Each drive wheel of our warehouse vehicle stands in a notch in the base plate that is open to the side, so that the wheel can come out sideways. Something removable has to close the notch's mouth and keep knocks on the thin outer skin from reaching the tyre.

Measure from the base plate's outer edge and from the axle's middle plane. The notch runs 90 to each side of the axle. The tyre's outer face is 21 inboard of the edge, and the skin is 0.5 outboard of it. The base plate is 8 mm steel, with M6 threads 108 to each side of the axle and 7.5 inboard. The piece lies on its top face. The skin's steel posts are welded to the same face, also along their sides toward the notch: they stand from 123 to 143 to each side of the axle and reach 5.5 inboard. Allow for a 500 N knock from outside at mid-span. Dry indoor floors. A technician takes it off for every tyre change. 600 a year.

This is a short beam that is loaded sideways and unscrewed often. A flat S355 bar shape, cut by laser and zinc plated, does it without a bend or a weld.

It is 234 long, so each end laps 27 onto the plate beyond the notch, with a 6.6 hole for an M6 screw. That leaves 6 to each post, where a weld of 3 throat takes 3 × √2 = 4.2, so the bar clears the bead by 1.8. At 240 it would end 3 short of the posts and ride on the bead. It is 15 wide: flush with the base plate's edge outside, it ends 6 short of the tyre inside.

The knock bends it across that width. At 8 thick the stress is 500 × 216 / 4 / (8 × 15² / 6) = 90 MPa, a quarter of the yield strength, and it gives 0.2 mm, far less than the 6 mm gap. The corners have a radius of 3 for the hands that remove it. The laser leaves the edges sharp, and they can cut those hands: all edges are broken by 0.4 before plating.

The model, in build123d:

```python
"""Well bridge. Shuts the wheel's well, the notch in the base plate; with it off, the wheel comes out sideways.
The origin is the middle of its underside: on the base plate's top face, in the axle's middle plane, 7.5 inboard of the plate's edge. x runs across the vehicle."""

from build123d import *

CLEAR = {3: 3.4, 4: 4.5, 5: 5.5, 6: 6.6, 8: 9, 10: 11}  # ISO 273 clearance holes
BRIDGE = (15, 234, 8)  # its ends clear the welds of the skin's posts
BRIDGE_SCREWS = 216
EDGE_BREAK = 0.4  # on all edges, before plating: the bar is handled at every tyre change
CUT = Mode.SUBTRACT


def holes(points, diameter):
    """Round holes in the sketch that is being drawn."""
    for point in points:
        add(Face(Wire.make_circle(diameter / 2)).moved(Pos(point)), mode=CUT)


with BuildPart() as bridge:
    with BuildSketch():
        RectangleRounded(*BRIDGE[:2], 3)
        holes([(0, way * BRIDGE_SCREWS / 2) for way in (-1, 1)], CLEAR[6])
    extrude(amount=BRIDGE[2])
    chamfer(bridge.edges().group_by(Axis.Z)[0] + bridge.edges().group_by(Axis.Z)[-1], EDGE_BREAK)

result = bridge.part
```
